Each stage of an oil-sealed vacuum pump exhausts through a 14 mm round port in a flat iron seat under oil, and needs a non-return valve there that opens up to 2,880 times a minute, closes without a separate spring and holds back 1.3 bar, in oil of 12 to 80 °C. Measured from the port's centre, the seat runs 13 mm one way and 53 mm the other, and is at least 26 mm wide between walls. Two steel spacers, 7 mm in diameter, 2.5 mm high and 11 mm apart, stand 33 mm along the long side and carry a steel stop, which lies flat from 41 to 22 mm and then rises at 10° over the port; with two valves in each pump, we need 4,800 a year.

The valve must shut up to 48 times a second without a spring, so I make it a flat tongue of FKM rubber, 3 mm thick, whose own stiffness closes it. FKM withstands the hot oil.

It is 52 × 24 mm, which leaves at least 1 mm to the wall on each side. It overlaps the port by 4 mm at the tip and 5 mm at the sides. Shut, it bridges the 14 mm hole against 1.3 bar: 1.3 × 0.13 × 7² / 3² ≈ 0.9 MPa, which is low for this rubber.

Two 7 mm holes in the heel fit over the spacers. These are 2.5 mm high, so the stop squeezes the rubber by 0.5 mm and holds it, while the screws tighten on steel.

A flat piece needs no mould, so a steel-rule die cuts it from sheet. At least 3 mm of rubber stays between a hole and any edge, so that the die cuts cleanly.

The model, in OpenSCAD:

```openscad
// Flap. It lies on the seat at Z = 0, with its tip toward +X; the port's centre is at X = 22, Y = 0.
// FLAP_SCREW_X and FLAP_ROOT are measured from the pump's middle, 20 mm from the port's centre on the spacers' side.

$fn = 96;

FLAP_SCREW_X = 13;
FLAP_SCREW_Z = 5.5;
FLAP_T = 3;
SPACER_D = 7;
FLAP_W = 24;
FLAP_ROOT = 2;
FLAP_HEEL = 19;
FLAP_TONGUE = 33;
FLAP_R = 3;
FLAP_HOLES = [for (s = [1, -1]) [FLAP_ROOT - FLAP_SCREW_X, s * FLAP_SCREW_Z]];

linear_extrude(FLAP_T)
    difference() {
        translate([(FLAP_TONGUE - FLAP_HEEL) / 2, 0])
            offset(r = FLAP_R)
                square([FLAP_TONGUE + FLAP_HEEL - 2 * FLAP_R, FLAP_W - 2 * FLAP_R], center = true);
        for (p = FLAP_HOLES)
            translate(p)
                circle(d = SPACER_D);
    }
```
